In a robot's elbow a pinion (32 teeth, module 1.5, cut 0.03 mm thin, 84 mm off the axis) must turn a long tube that tilts the wrist, at 2.5 to 1, while a second shaft runs through the middle. Distances run forward from the motor plate's face. The pinion's teeth lie at 2 to 12 mm, and the housing's opening round the axis is 139 mm wide there. Bearings are 35 × 62 × 9 at -8 to 1 mm and 25 × 47 × 12 at 42 to 54 mm. A seal for a 25 mm shaft runs at 65 to 72 mm.

The tube's splined sleeve (28 teeth, module 0.8, shifted by 0.3, 21.6 mm bore) comes to 75.5 mm and is 20 mm deep. The inner shaft is 12 mm, with a 24 mm hub as far as 17 mm and a 22 × 7 mm seal at 20 to 27 mm. There is oil behind the seals and none ahead. Torque peaks at 22.5 N m, at 1,750 rpm; 1,500 a year.

Wheel and shaft are one piece, because a hollow shaft this thin has no room for a key. The ratio gives 80 teeth, 123 mm over the tips and 10 mm wide.

It is turned from 16MnCr5, hobbed and case-hardened, and the bearing seats and seal track are ground. The flanks stay as hardened, so the teeth are cut 0.07 mm thin, for 0.10 mm of play that growth may partly use up.

From the wheel the shaft steps down from 36 through 30 to 25 mm, so the front bearing and the seal go on from the front. The rear bearing is pressed on from behind. The front one slides, which lets the shaft lengthen with heat.

Inside, a 27 mm bore clears the inner shaft's hub, 22 mm holds its seal, and 14 mm runs on to the end. The front carries an 8 mm run-out for the hob, then 12 mm of splines, and a plain 20.6 mm nose that finds the sleeve first.

CAD program (CadQuery, mm):

```python
"""Wheel 5. z runs forward along the axis, and the motor plate's face lies at z = -90."""

import cadquery as cq
from math import acos, cos, degrees, pi, radians, sin, tan

LEAD_IN = 0.5
TIGHT = 0.01
SLIDING = 0.02  # play of a ring that slides into its seat
END_PLAY = 0.3  # of a shaft between two housings
LEDGE_X = -90
WHEEL_5 = dict(m=1.5, teeth=80, shift=0, width=10)
THINNING = 0.02  # of each tooth, in modules
BACKLASH_5 = 0.1  # wheel 5 grows in hardening and stays unground, so it is hobbed thinner
WHEEL_4_X = -51
WHEEL_5_X = -88
HOB_RUN_OUT = 8
OUTER_SPLINE = dict(m=0.8, teeth=28, shift=0.3, width=12)
OUTER_SPLINE_NECK = 20.6
OUTER_TUBE_REAR = -15
SEALS = {12: (22, 7)}  # DIN 3760, all with a garter spring


def polar(r, angle):
    return r * cos(radians(angle)), r * sin(radians(angle))


def steps(z, *runs, inside=False):
    """Points (radius, z) along diameters given as (diameter, up to z), with a lead-in on each edge."""
    points, sign = [], -1 if inside else 1
    for k, (d, end) in enumerate(runs):
        drops = [sign * (d - runs[n][0]) / 2 if 0 <= n < len(runs) else 9 for n in (k - 1, k + 1)]
        a, b = (min(LEAD_IN, 0.6 * drop) if drop > 0 else 0 for drop in drops)
        points += [(d / 2 - sign * a, z)] * bool(a) + [(d / 2, z + a), (d / 2, end - b)] + [(d / 2 - sign * b, end)] * bool(b)
        z = end
    return points


def turned(outer, inner):
    """A body turned from bar about z; both profiles run upward."""
    return cq.Workplane("XZ").polyline([*outer, *inner[::-1]]).close().revolve(360, (0, 0, 0), (0, 1, 0))


def half_tooth(m, teeth, shift, r, thin=THINNING):
    """Half the angle, in degrees, that a 20 degree involute tooth takes at radius r."""
    pressure = radians(20)
    at = acos(min(m * teeth / 2 * cos(pressure) / r, 1))
    return degrees((pi / 2 + 2 * shift * tan(pressure) - thin) / teeth + tan(pressure) - pressure - tan(at) + at)


def tip_d(gear):
    return gear["m"] * (gear["teeth"] + 2 + 2 * gear["shift"])


def tooth_gaps(gear, z, thin=THINNING):
    """The gaps between spur teeth from z upward, with a tooth on +x."""
    m, teeth, shift = gear["m"], gear["teeth"], gear["shift"]
    tip = tip_d(gear) / 2 + 0.1
    root = tip_d(gear) / 2 - 2.25 * m
    foot = max(root, m * teeth / 2 * cos(radians(20)))
    middle = (foot + tip) / 2
    at_foot, at_middle, at_tip = (180 / teeth - half_tooth(m, teeth, shift, r, thin) for r in (foot, middle, tip))

    gap = cq.Workplane("XY", origin=(0, 0, z - 0.01)).moveTo(*polar(root, -at_foot))
    if foot > root:
        gap = gap.lineTo(*polar(foot, -at_foot))
    gap = (
        gap.threePointArc(polar(middle, -at_middle), polar(tip, -at_tip))
        .lineTo(*polar(tip + 0.3, -at_tip))
        .lineTo(*polar(tip + 0.3, at_tip))
        .lineTo(*polar(tip, at_tip))
        .threePointArc(polar(middle, at_middle), polar(foot, at_foot))
    )
    if foot > root:
        gap = gap.lineTo(*polar(root, at_foot))
    solid = gap.close().extrude(gear["width"] + 0.02).val()

    return cq.Workplane("XY").polarArray(0, 180 / teeth, 360, teeth).eachpoint(lambda loc: solid.moved(loc))


INNER_SEAL_X = -70
SPLINE_X = OUTER_TUBE_REAR + HOB_RUN_OUT

gear = turned(
    steps(
        LEDGE_X - 8,
        (35 + TIGHT, LEDGE_X + 1),
        (42, WHEEL_5_X),
        (tip_d(WHEEL_5), WHEEL_5_X + WHEEL_5["width"]),
        (36, -66),
        (30, WHEEL_4_X + 3 - END_PLAY),
        (25 - SLIDING, OUTER_TUBE_REAR),
        (tip_d(OUTER_SPLINE), SPLINE_X + OUTER_SPLINE["width"]),
        (OUTER_SPLINE_NECK, 12),  # a nose that finds the sleeve before the teeth
    ),
    steps(
        LEDGE_X - 8,
        (27, INNER_SEAL_X - 1),
        (SEALS[12][0], INNER_SEAL_X + SEALS[12][1]),
        (14, 12),
        inside=True,
    ),
)
gear = gear.cut(tooth_gaps(WHEEL_5, WHEEL_5_X, BACKLASH_5 / WHEEL_5["m"] - THINNING))

# run-out of the hob
run_out = (
    cq.Workplane("XY", origin=(0, 0, OUTER_TUBE_REAR))
    .circle((tip_d(OUTER_SPLINE) + 1) / 2)
    .circle(OUTER_SPLINE_NECK / 2)
    .extrude(HOB_RUN_OUT)
)
gear = gear.cut(run_out).cut(tooth_gaps(OUTER_SPLINE, SPLINE_X))

result = gear
```
